- Closes the underside of a robot's corridor, yet lets about 740 m³/h of clean air out downward.
- Datum: front left corner of the main unit's frame, 1820 wide, from which the base rails run on 350 to the left under the control cabinet; y runs backward. The floor lies against the frame's flat underside.
- Frame members above it: front y 0 to 50, bearers 198.5 to 248.5 and 438.5 to 488.5, middle 673.5 to 723.5; sides 50 wide.
- The robot's bed plate lies on both bearers, 49 above the floor, from x 270 to 1688. Air reaches the space between the bearers only past its ends.
- Foot plates fill both front corners at the same level, out to 140 mm from each corner both ways.
- A cable trough lies on it from x 437.5 to 1677.5, y 546.5 to 650.5. Two M4 screw tips stick 1 mm out below the trough at x 477.5, y 562.5 and 634.5.
- It carries only the trough and its cables, about 10 kg.
- Clean room; one for each of 12 machines a year.

Little weight rests here, so a flat sheet of 304, 1.5 mm thick, is enough. It laps 25 mm onto the frame members all round, which gives a seam to weld along and keeps its edges inside the frame's outline.

The air decides the pattern. The slots may lie neither under a bearer nor under the trough, which leaves three bands. I put two rows of seven slots in each, 160 x 8 mm. The 42 slots open 0.053 m², so 740 m³/h passes at 3.9 m/s. The robot's bed roofs the middle band, whose 14 slots draw only past its ends; even if they passed nothing, the other 28 would take all the air at 5.8 m/s.

Both front corners are notched to 142 mm, 2 clear of the foot plates. Two holes of 8 take the screw tips, so the trough lies flat.

Everything is in one plane, so laser cutting makes the whole part in one step with no bends. It is welded to the frame and passivated with it.

CAD program (CadQuery, mm):

```python
"""Corridor floor."""

import cadquery as cq


def both(half, about=0):
    """The two places that lie half to each side."""
    return (about - half, about + half)


def grid(us, vs):
    return [(u, v) for u in us for v in vs]


def row(first, pitch, count):
    return [first + pitch * k for k in range(count)]


SKIN = 1.5
MAIN_W = 1820
MAIN_D = 1400
TUBE = 50
FRONT_Y, MID_Y = SKIN, (MAIN_D - TUBE) / 2
BAY_W = (MAIN_W - TUBE) / 2 - TUBE
BAY_X = (TUBE + BAY_W / 2, MAIN_W - TUBE - BAY_W / 2)  # the middles of the frame's left and right bays
ROBOT_Y = 345
FLOOR_SLOTS = grid(row(MAIN_W / 2 - 600, 200, 7), [ROBOT_Y + y + dy for y in (-220, 0, 175) for dy in both(15)])
PAD_W = 140
ROBOT_X = BAY_X[1]
CHAIN_Y = 600
CHAIN_PITCH = 35
CHAIN_LINKS = (28, 8, 3)
CHAIN_X = ROBOT_X + (CHAIN_LINKS[2] - CHAIN_LINKS[0]) * CHAIN_PITCH  # the fixed end of the drag chain in the trough, where the two screws sit
CHAIN_SCREWS = grid([CHAIN_X], both(36, CHAIN_Y))


def rounded_plates(width, depth, r, at):
    """Plates with rounded corners, centred on the given points, their tops at z = 0."""
    plate = (
        cq.Workplane("XY", origin=(0, 0, -SKIN))
        .box(width, depth, SKIN, centered=(True, True, False))
        .edges("|Z")
        .fillet(r)
        .val()
    )
    return cq.Workplane("XY").pushPoints(at).eachpoint(lambda loc: plate.moved(loc))


def make_corridor_floor():
    """Under the base rails; the clean air leaves through its slots.

    y = 0 lies 1.5 in front of the frame's front face, so each y is 1.5 more than from the datum; z = 0 is the frame's underside."""
    front, back = FRONT_Y + TUBE / 2, MID_Y + TUBE / 2
    floor = rounded_plates(MAIN_W - TUBE, back - front, 3, [(MAIN_W / 2, (front + back) / 2)])
    pads = rounded_plates(2 * (PAD_W + 2), 2 * (PAD_W + 2), 7, grid((0, MAIN_W), [SKIN]))
    slots = rounded_plates(160, 8, 3, FLOOR_SLOTS)
    screws = cq.Workplane("XY").pushPoints(CHAIN_SCREWS).circle(8 / 2).extrude(-SKIN)
    return floor.cut(pads).cut(slots).cut(screws)


result = make_corridor_floor()
```
